An encoder rides on the end of a motor's shaft, and its body must be kept from turning while it follows the shaft by about 0.2 mm along the axis as the motor warms to 100 °C. From the encoder's rear shoulder as datum: a 46 mm boss rises through the mount, the shoulder is 66 mm across, and it touches only on two raised pads, above and below the axis, each with an M3 thread, 57 mm apart. The fixed plate lies 5.8 mm in front of the datum, with two M3 threads 83 mm apart on the horizontal line. The encoder has to be turned up to 8° either way to set it, then locked. Plugs stand outside a diameter of 106 mm. One per motor, 3,000 a year.

This wants to be stiff in rotation and soft along the axis, which a thin flat ring does well. I cut it from hard 301 stainless strip, 0.3 mm thick, which stays springy at 100 °C and does not rust.

The ring is 66 mm outside and 48 mm inside, so it clears the boss by 1 mm. It is screwed to the encoder above and below and held to the plate left and right. The four free quarters between them bend when the shaft moves, while in its own plane the ring hardly gives.

Two wings, 20 mm wide, step down 5.8 mm to the plate. Their legs stand 35.5 mm from the axis, 2.5 mm outside the encoder's rim, and are bent to an inner radius of 1.5 mm, five times the thickness, so the hard strip does not crack. Curved slots 3.4 mm wide give the 8° of adjustment each way, and the two M3 screws lock it.

CAD program (build123d, mm):

```python
"""Spring mount."""

from math import cos, radians, sin
from build123d import *

FLANGE_T = 17
HOUSING_L = 131
SHIELD_T = 16
HOUSING_X = FLANGE_T
SHIELD_X = HOUSING_X + HOUSING_L
BRAKE_HOUSING_X = SHIELD_X + SHIELD_T
CLEAR = {2: 2.2, 3: 3.4, 4: 4.5, 6: 6.6, 8: 9}
BRAKE_BODY_T = 23
ARMATURE_T = 6
DISC_T = 6
PLATE_T = 6
AIR_GAP = 0.2  # in the motor's brake, whose rear plate is the fixed plate
BRAKE_BODY_X = BRAKE_HOUSING_X
POLE_X = BRAKE_BODY_X + BRAKE_BODY_T
ARMATURE_X = POLE_X + AIR_GAP
DISC_X = ARMATURE_X + ARMATURE_T
PLATE_X = DISC_X + DISC_T
BRAKE_BACK_X = PLATE_X + PLATE_T
ENCODER_X = 196.5
ENCODER_FLANGE_D = 66
PAD_Z = 14.5
MOUNT_T, MOUNT_BEND, MOUNT_HOLE, MOUNT_PITCH = 0.3, 1.5, 48, 57
WING_W, WING_LEG, WING_TIP, WING_PCD, WING_SWING, WING_CORNER = 20, 35.5, 46.5, 83, 8, 2
MOUNT_X = ENCODER_X + PAD_Z
WING_Z = BRAKE_BACK_X - MOUNT_X


def polar(radius, angle):
    return radius * cos(radians(angle)), radius * sin(radians(angle))


def circle_of(diameter, count, first=0):
    return [polar(diameter / 2, first + 360 * k / count) for k in range(count)]


MOUNT_SCREWS = circle_of(MOUNT_PITCH, 2, 90)


def section(points, plane=Plane.XZ):
    """A closed outline; a third number rounds that corner."""
    with BuildSketch(plane) as outline:
        Polygon(*[p[:2] for p in points], align=None)
        for x, y, radius in (p for p in points if len(p) == 3):
            fillet(outline.vertices().sort_by_distance((x, y, 0))[0], radius)
    return outline.sketch


t, r = MOUNT_T, MOUNT_BEND
half = [(WING_LEG + t, t, r + t), (WING_LEG + t, WING_Z + t, r), (WING_TIP, WING_Z + t), (WING_TIP, WING_Z), (WING_LEG, WING_Z, r + t), (WING_LEG, 0, r)]
with BuildPart() as mount:
    extrude(section(half + [(-p[0], *p[1:]) for p in half[::-1]]), ENCODER_FLANGE_D, both=True)
    with BuildSketch(Plane.XY.offset(1)):
        RectangleRounded(2 * WING_TIP, WING_W, WING_CORNER)
        Circle(ENCODER_FLANGE_D / 2)
        Circle(MOUNT_HOLE / 2, mode=Mode.SUBTRACT)
        with Locations(*MOUNT_SCREWS):
            Circle(CLEAR[3] / 2, mode=Mode.SUBTRACT)
        with PolarLocations(0, 2):  # slots to trim the encoder to the rotor's poles
            SlotArc(Edge.make_circle(WING_PCD / 2, start_angle=-WING_SWING, end_angle=WING_SWING), CLEAR[3], mode=Mode.SUBTRACT)
    extrude(amount=WING_Z - 2, mode=Mode.INTERSECT)

result = mount.part
```
